Four small lights on a battery's circuit board show its charge. Their light has to reach the top of the case as four even bars.

Heights are from the board's upper face. The lights stand in a row, 7.7 mm apart. Above each one the case has a slot of 5.1 x 1.3 mm, its long side across the row. The case's outer skin rises along the row, from about 7.6 mm over the first light to 8.8 mm over the last, and the bars should end flush with it. Two pads inside the case, between the first and second and between the third and fourth slot, offer a glued seat at 5.8 mm.

The power key's flange ends 5.2 mm before the first light. There is no load beyond a finger's press. We need 60,000 sets a year, so fitting must be quick.

One piece replaces four: a strip joins all the bars, so a single part is dropped in and glued. It is milky polycarbonate, which spreads each light over its whole bar, injection moulded in a polished mould.

Each bar is 5 x 1.2 mm and has 0.05 mm of play per side in its slot. Its top follows the case's skin, so the last bar is longer than the first. Its lower end stops 2.3 mm above the board, close over its light. With straight sides, up to 3 mm of bar would drag along the mould. So each bar has 0.5° of taper, upward and downward from the strip's upper face; this takes less than 0.03 mm per side off its top.

The strip is 7 mm wide, 27.1 mm long and 1.2 mm thick. Its upper face meets the two pads at 5.8 mm, where the glue alone holds it against a finger's press. It ends 2 mm beyond the first light, which leaves more than 3 mm to the power key's flange.

The model, in CadQuery:

```python
"""Light guide. z points up, and the board's upper face lies at z = 73; the row of lights runs along y, the first at y = -23.3."""

import math
import cadquery as cq

WALL = 1.2
TOP = 90  # above everything
BACK = [  # y, crown, x and z of the bevel's upper edge, its slope
    (-62, 77.4, 16.6, 76.0, 0.48),
    (-33, 80.0, 16.4, 78.7, 0.52),
    (0, 81.8, 16.3, 80.6, 0.55),
    (44, 83.1, 15.9, 82.0, 0.5),
    (82, 82.3, 13.4, 81.5, 0.4),
]
LEVEL_Y, LEVEL_PITCH, LEVEL_W, LEVEL_L = -23.3, 7.7, 5, 1.2
GUIDE_Z = 78.8


def back_roof():
    sections = []
    for y, crown, x, z, fall in BACK:
        low = z - (28 - x) * fall
        sections.append(
            cq.Workplane("XZ", origin=(0, y, 0))
            .moveTo(-x, z)
            .spline([(0, crown), (x, z)], includeCurrent=True)
            .lineTo(28, low)
            .lineTo(28, 15)
            .lineTo(-28, 15)
            .lineTo(-28, low)
            .close()
            .val()
        )
    return cq.Workplane(obj=cq.Solid.makeLoft(sections))


def level_lights():
    return [LEVEL_Y + k * LEVEL_PITCH for k in range(4)]


lean = math.tan(math.radians(0.5))  # draft of the bars, upward and downward from the strip's upper face


def bar_section(z):
    inset = abs(z - GUIDE_Z) * lean
    return (
        cq.Sketch()
        .rect(LEVEL_W - 2 * inset, LEVEL_L - 2 * inset)
        .vertices()
        .fillet(0.35 - inset)
        .reset()
        .moved(cq.Location(cq.Vector(0, 0, z)))
    )


bar = (
    cq.Workplane("XY")
    .placeSketch(bar_section(GUIDE_Z - 3.5), bar_section(GUIDE_Z), bar_section(TOP))
    .loft(ruled=True)
)

lights = level_lights()
guide = (
    cq.Workplane("XY", origin=(0, (lights[0] + lights[-1]) / 2, GUIDE_Z - WALL))
    .rect(7, lights[-1] - lights[0] + 4)
    .extrude(WALL)
    .edges("|Z")
    .fillet(1)
)

roof = back_roof()
for y in lights:
    guide = guide.union(bar.translate((0, y, 0)).intersect(roof))

result = guide
```
